A heart-shaped lamp shines through the robot's chest window. Its circuit board has to stand well forward of the panel that carries it, and four of these posts bridge the distance.

From the panel's front face to the back of the board is 112 mm. The panel is 2 mm thick with 4.5 mm holes. The board is 1.6 mm thick with 4.3 mm holes. In both, the holes form a rectangle 108 mm wide and 156 mm high. Both ends must come apart for service with ordinary tools.

Board and lamp weigh about 0.1 kg together. Kerbs may jolt them at ten times their weight. The space is dry. Count on 48 posts a year.

The load hardly matters: 10 N shared by four posts is 2.5 N each, or 0.28 N·m at the panel. An 8 mm hexagon bar sees about 6 MPa.

Handling decides the section. A hexagon can be held with a spanner while the screws are tightened, and bar bought in that shape needs no turning. In 6061-T6 it is sawn to 112 mm, then drilled and tapped at both ends.

The holes in panel and board suit M4. The threads are 9 mm deep, so an M4 x 8 screw, which enters 6.0 mm through the panel and 6.4 mm through the board, never reaches the bottom. The 8 mm across flats leaves 2 mm of wall round the thread.

At 48 a year, sawing and tapping is all the work that the post deserves.

CAD program (CadQuery, mm):

```python
"""Heart post. Holds the heart board close behind the pane."""

import math

import cadquery as cq

PITCH = {2: 0.4, 3: 0.5, 4: 0.7, 5: 0.8, 6: 1, 8: 1.25, 10: 1.5, 12: 1.75}
HEART_POST_L = 112
HEART_POST_AF = 8


def tapped(d, depth):
    """A blind tapped hole from z = 0 downward, with the drill's point beyond the thread."""
    core, deep = (d - PITCH[d]) / 2, depth + 3 * PITCH[d]
    return (
        cq.Workplane("XZ")
        .polyline([(0, 0), (d / 2, 0), (d / 2, -depth), (core, -depth), (core, -deep), (0, -deep - 0.6 * core)])
        .close()
        .revolve(360, (0, 0, 0), (0, 1, 0))
    )


HEART_POST_TAP = 9

hole = tapped(4, HEART_POST_TAP)

post = (
    cq.Workplane("XY")
    .polygon(6, HEART_POST_AF / math.cos(math.radians(30)))
    .extrude(HEART_POST_L)
    .cut(hole.rotate((0, 0, 0), (0, 1, 0), 180))
    .cut(hole.translate((0, 0, HEART_POST_L)))
)

result = post
```
